The robot's column rises through the back of the control cabinet, with cables beside it. Enclose that space. Datum: column axis for x and y (rearward positive), floor for z.

- Column: 180 mm square, already standing when this part goes on from behind.
- Cabinet sides: outer faces at x = ±152, ending at y = −108. Backing strips behind them, faces at x = ±150, offer M6 threads at y = −95, z = 281 and 673.
- Base: top at z = 161, with 3 mm upstands along both sides to z = 192, outer faces at x = ±149.8.
- Rear deck: starts at y = +95, 304 mm wide, top at z = 227. Cables up to 10 mm come from under it, past the column and into its rear face.
- Two leads, 9 and 7 mm, also enter from above the deck.
- Two separate lids, 2 mm thick, one each side of the column, finish flush at z = 785.

The part carries no load. Build rate: 150 a year.

Since the column is already up, the shroud has to be a U, open to the front. I fold it from one 2 mm S235 sheet with six bends, so there is no seam at the visible rear corners.

Its sides start flush with the cabinet at x = ±152 and screw to the backing strips through four 6.6 mm holes. Further back they step out to ±163. The rear wall passes 2 mm behind the column. That leaves about 60 mm on each side for cables.

It runs from z = 164, just above the base, to 783, where the lids are welded on. The rear wall is cut away across the deck's width up to z = 225, so cables pass straight in from under the deck and the base's upstands run through. A 30 mm hole at x = 128, z = 246 takes a grommet for the two upper leads.

The part in CadQuery (millimetres):

```python
"""Column shroud. Here y runs rearward from the base's front face, so the column's axis lies at y = 698; x and z are as in the brief."""

import cadquery as cq

CLEAR = {3: 3.4, 4: 4.5, 5: 5.5, 6: 6.6, 8: 9, 10: 11, 12: 13.5}
SHEET, PLATE = 2, 3
BASE_TOP = 161
HEM_Z = BASE_TOP + PLATE  # the shroud's lower edge, 3 above the base's top
CAB_HALF = 152
CAB_L = 590
CAB_TOP = 785
SHROUD_STEP, SHROUD_HALF, SHROUD_END = (678, 694), 163, 792
STRIP_Z = 477
STRIP_SCREWS = (13, 196)
DECK_TOP = 227
LOOP_HOLE = 30
LOOP_AT = (128, 246)


def block(x0, x1, y0, y1, z0, z1):
    return cq.Workplane("XY", origin=(x0, y0, z0)).box(x1 - x0, y1 - y0, z1 - z0, centered=False)


def folded(t, *points):
    """Closed section of a bent sheet along the corners of its middle line; the inside radius is one thickness."""
    middle = cq.Wire.makePolygon([cq.Vector(x, y, HEM_Z) for x, y in points], close=True)
    middle = middle.fillet2D(1.5 * t, middle.Vertices())
    return middle.offset2D(t / 2) + middle.offset2D(-t / 2)


h = SHEET / 2
front = CAB_L - 20  # the closed front of the section, trimmed off below
right = [(CAB_HALF - h, front), (CAB_HALF - h, SHROUD_STEP[0]), (SHROUD_HALF - h, SHROUD_STEP[1]), (SHROUD_HALF - h, SHROUD_END - h)]

shroud = (
    cq.Workplane("XY", origin=(0, 0, HEM_Z))
    .newObject(folded(SHEET, *right, *[(-x, y) for x, y in right[::-1]]))
    .toPending()
    .extrude(CAB_TOP - SHEET - HEM_Z)
    .cut(block(-SHROUD_HALF, SHROUD_HALF, front - 10, CAB_L + 0.5, BASE_TOP, CAB_TOP))
    .cut(block(-CAB_HALF, CAB_HALF, SHROUD_END - 2 * SHEET, SHROUD_END, BASE_TOP, DECK_TOP - SHEET))
)

strip_holes = (
    cq.Workplane("YZ")
    .pushPoints([(CAB_L + STRIP_SCREWS[0], STRIP_Z + k * STRIP_SCREWS[1]) for k in (-1, 1)])
    .circle(CLEAR[6] / 2)
    .extrude(CAB_HALF + 1, both=True)
)
loop_hole = (
    cq.Workplane("XZ", origin=(LOOP_AT[0], SHROUD_END, LOOP_AT[1]))
    .circle(LOOP_HOLE / 2)
    .extrude(SHEET)
)

result = shroud.cut(strip_holes).cut(loop_hole)
```
